One housing must serve both pan and tilt of a water cannon, 120 a year. Datum: turning axis at the base, z up.

The sleeve turns in bearings 75 × 95 × 10 (from z 6) and 75 × 95 × 15 (z 38 to 53), under an 80 × 88 × 4 wiper. Between them sits a worm wheel, 94.3 across. The worm lies along x at y 56.95, z 27, in 28 mm bearings. Motor and end cap, 41 mm square, bolt on at x ±54 with M4 at ±16.

Below, the cannon's foot or an elbow enters with a 94.9 × 6 pilot and four M6 at (±27, ±47). From above come M8 × 1 switches at (±47, −47) and 6 mm stop pins at (±45.8, −36.4). A junction box needs M4 at x ±32, z 36.5 on the −y side; a motor case needs M4 at x −54, y 29, z 13 and 41.

Water lifts the sleeve with 7.1 kN. Grease it; expect spray and ash.

The bores must be true to each other and threads enter from six sides, so the housing is milled from a block of aluminium 6061. At 120 a year that beats a casting that would need the same machining.

One 95 mm bore runs from the base to z 53. Both bearings and the worm wheel go in from below. Above it a lip, 4 mm thick and 88 mm inside, takes the upper bearing's thrust: 7,100 / (π × 95 × 4) = 6 MPa in shear. The wiper sits inside that lip, flush with the top at z 57, so no water stands on it.

The worm's tunnel is bored right through at 28 mm in one pass, which keeps its two bearings in line. It breaks into the main bore where worm and wheel mesh.

Width is set by motor and cap at 108 mm and leaves 6.5 mm beside the bore. The back at y 78 leaves 7 mm behind the tunnel, where a nipple feeds grease to the worm. The front at y −60 gives the switches and the junction box their metal.

CAD program (CadQuery, mm):

```python
"""Swivel housing."""

from math import cos, radians, sin, tan
import cadquery as cq


def polar(length, angle, start=(0, 0)):
    return start[0] + length * cos(radians(angle)), start[1] + length * sin(radians(angle))


def grid(xs, ys):
    return [(x, y) for x in xs for y in ys]


def both(half):
    return -half, half


PITCH = {3: 0.5, 4: 0.7, 5: 0.8, 6: 1, 8: 1.25, 10: 1.5, 12: 1.75, 16: 2}  # ISO metric coarse
SMALL_BEARING = (12, 28, 8)
SWIVEL_BEARING = (75, 95, 10)
THRUST_BEARING = (75, 95, 15)
M7 = 0.02
HOUSING_W, HOUSING_LOW, HOUSING_TOP, HOUSING_H = 108, -60, 78, 57
SEAT_BOLTS = grid(both(27), both(47))
WORM_WHEEL_Z = 27
WORM_HUB_W = 22
WORM_OFF = 56.95
SWIVEL_WIPER = (80, 88, 4)
SWITCHES = grid(both(47), [-47])
LIMIT_PIN_D = 6
STOP_PIN_SUNK = 17
STOP_PINS = [polar(58.5, angle - 90) for angle in both(51.5)]  # a pin that stands out from the sleeve meets one 3 degrees after it has tripped the switch
GEARMOTOR_BOLTS = grid(both(16), both(16))
JUNCTION_BOLTS = grid(both(32), [8])
CASE_MOUNTS = grid(both(14), [-28])


def level(z, up=True):
    return cq.Plane((0, 0, z), (1, 0, 0), (0, 0, 1 if up else -1))


def turned(*profile):
    """Revolves (diameter, height) corners about the Z axis."""
    return cq.Workplane("XZ").polyline([(d / 2, z) for d, z in profile]).close().revolve(360, (0, 0, 0), (0, 1, 0))


def holes(body, face, points, diameter, depth, pointed=False):
    """Holes that enter at the plane and go against its normal."""
    tip = diameter / 2 / tan(radians(59)) if pointed else 0
    drill = turned((0, 0), (diameter, 0), (diameter, -depth), (0, -depth - tip)).val()
    return body.copyWorkplane(cq.Workplane(face)).pushPoints(points).cutEach(lambda loc: drill.moved(loc), True)


def tap_drill(thread, pitch):
    return round(thread - pitch + 0.001, 1) if thread - pitch < 13 else round(2 * (thread - pitch)) / 2


def tapped(body, face, points, thread, depth):
    """Blind threads, drilled two pitches deeper."""
    body = holes(body, face, points, tap_drill(thread, PITCH[thread]), depth + 2 * PITCH[thread], pointed=True)
    return holes(body, face, points, thread, depth)


WORM_ENDS = [cq.Plane((side * HOUSING_W / 2, WORM_OFF, WORM_WHEEL_Z), (0, 0, -side), (side, 0, 0)) for side in both(1)]
JUNCTION_FACE = cq.Plane((0, HOUSING_LOW, HOUSING_H / 2), (1, 0, 0), (0, -1, 0))
NIPPLE_FACE = cq.Plane((0, HOUSING_TOP, WORM_WHEEL_Z), (1, 0, 0), (0, 1, 0))
SWIVEL_LIP, SWIVEL_LIP_D = WORM_WHEEL_Z + WORM_HUB_W / 2 + THRUST_BEARING[2], SWIVEL_WIPER[1]

seat = SWIVEL_BEARING[1] - M7
housing = (
    cq.Workplane("XY", origin=(0, HOUSING_LOW, 0))
    .box(HOUSING_W, HOUSING_TOP - HOUSING_LOW, HOUSING_H, centered=(True, False, False))
    .edges("|Z").edges("<Y").fillet(8)
    .cut(turned((0, 0), (seat + 1, 0), (seat, 0.5), (seat, SWIVEL_LIP), (SWIVEL_LIP_D, SWIVEL_LIP), (SWIVEL_LIP_D, HOUSING_H - 0.3),
                (SWIVEL_LIP_D + 0.6, HOUSING_H), (0, HOUSING_H)))
)
housing = holes(housing, WORM_ENDS[0], [(0, 0)], SMALL_BEARING[1] - M7, HOUSING_W)
for end in WORM_ENDS:
    housing = tapped(housing, end, GEARMOTOR_BOLTS, 4, 9)
housing = tapped(housing, WORM_ENDS[0], CASE_MOUNTS, 4, 8)
housing = tapped(housing, level(0, up=False), SEAT_BOLTS, 6, 11)
housing = tapped(housing, JUNCTION_FACE, JUNCTION_BOLTS, 4, 9)
housing = holes(housing, level(HOUSING_H), SWITCHES, tap_drill(8, 1), HOUSING_H)
housing = holes(housing, level(HOUSING_H), SWITCHES, 8, 24)
housing = holes(housing, level(HOUSING_H), STOP_PINS, LIMIT_PIN_D, STOP_PIN_SUNK + 1, pointed=True)
housing = holes(housing, NIPPLE_FACE, [(0, 0)], 6, 10)

result = housing
```
